Design the joint in the middle of a drone's landing skid. The skid is two aluminium tubes, 25 mm outside with a 0.8 mm wall, in line along x; your part connects them and ties them to the leg above.

Take the middle of the skid's axis as origin, z up the leg. The leg ends in a saddle of 12.5 mm radius that sits on top of the skid, with two M4 threads along z at x = ±7.5 mm. The tubes' inner ends are at x = ±14 mm. The screws have to go in from below, and nothing may stand proud of the skid's round sole.

In a hard landing the ground pushes with 900 N, spread along the skid's 509 mm. It lives in mud and wet grass. 300 a year.

Plain tubes crushed under screw heads would dent, so I put the screws in a thick piece and let the thin tubes start beside it.

It begins as 6061 tube, 25 mm outside with a 2.5 mm wall. Each end is turned down to a 23.2 mm spigot, 22 mm long, which enters the 23.4 mm skid bore and leaves 0.1 mm all round for adhesive. The 28 mm collar between them is flush with the tubes and fills the saddle.

Two 7.5 mm holes through the sole pass the M4 heads. The same cutter flattens a seat inside the top wall, where 1.9 to 2.4 mm remains under each head, so the heads sit inside the skid. Left open, both holes would let in mud, and water that gets in would stay, because the 20 mm bore stands 1.7 mm above the floor of the tubes. So once the screws are tight, I close each hole with 17.5 mm of 8 mm EPDM cord, pressed in up to the screw head. From the 4 mm head to the sole is 18.0 mm at the hole's flanks, and the squeeze lengthens the cord by about 0.3 mm, so it ends 0.2 mm within the sole. A wood screw draws it out again.

With 900 N spread over 509 mm, the load on one half bends the spigot at the collar with 1.77 x 240² / 2 = 51 N m. Its section modulus is 549 mm³, so the stress is 93 MPa, well under 6061's yield. The piece is anodised.

The part in build123d (millimetres):

```python
"""Skid core. The skid's middle, screwed from beneath to the tee, which is the saddle at the leg's end."""

from build123d import *

UP = (Align.CENTER, Align.CENTER, Align.MIN)
DOWN = (Align.CENTER, Align.CENTER, Align.MAX)
LEAD_IN = 0.4
M4_CLEAR = 4.5
SKID_D = 25
TEE_SCREW_X = 7.5
CORE_D, CORE_WALL, CORE_L, CORE_SPIGOT = 23.2, 2.5, 28, 22  # the skid's halves are bonded on its spigots, against its collar
CORE_ACCESS, CORE_SEAT = 7.5, 10.1  # the tee's screws go in through the sole, and sit that far above the axis; 17.5 mm of 8 mm rubber cord then plugs each hole


def outline(points, plane=Plane.XY):
    """A face through corners (x, y) or (x, y, radius)."""
    with BuildSketch() as sketch:
        Polygon(*[p[:2] for p in points], align=None)
        for x, y, radius in (p for p in points if len(p) > 2):
            fillet(sketch.vertices().sort_by_distance((x, y, 0))[0], radius)
    face = sketch.face()
    return plane * (face if face.normal_at().Z > 0 else -face)


r, c, collar, end = CORE_D / 2, LEAD_IN, CORE_L / 2, CORE_L / 2 + CORE_SPIGOT
half = [(end, SKID_D / 2 - CORE_WALL), (end, r - c), (end - c, r), (collar, r), (collar, SKID_D / 2)]
with BuildPart() as core:
    revolve(outline(half + [(-x, y) for x, y in half[::-1]]), Axis.X)
    with Locations((TEE_SCREW_X, 0, CORE_SEAT), (-TEE_SCREW_X, 0, CORE_SEAT)):
        Cylinder(M4_CLEAR / 2, SKID_D, align=UP, mode=Mode.SUBTRACT)
        Cylinder(CORE_ACCESS / 2, SKID_D, align=DOWN, mode=Mode.SUBTRACT)

result = core.part
```
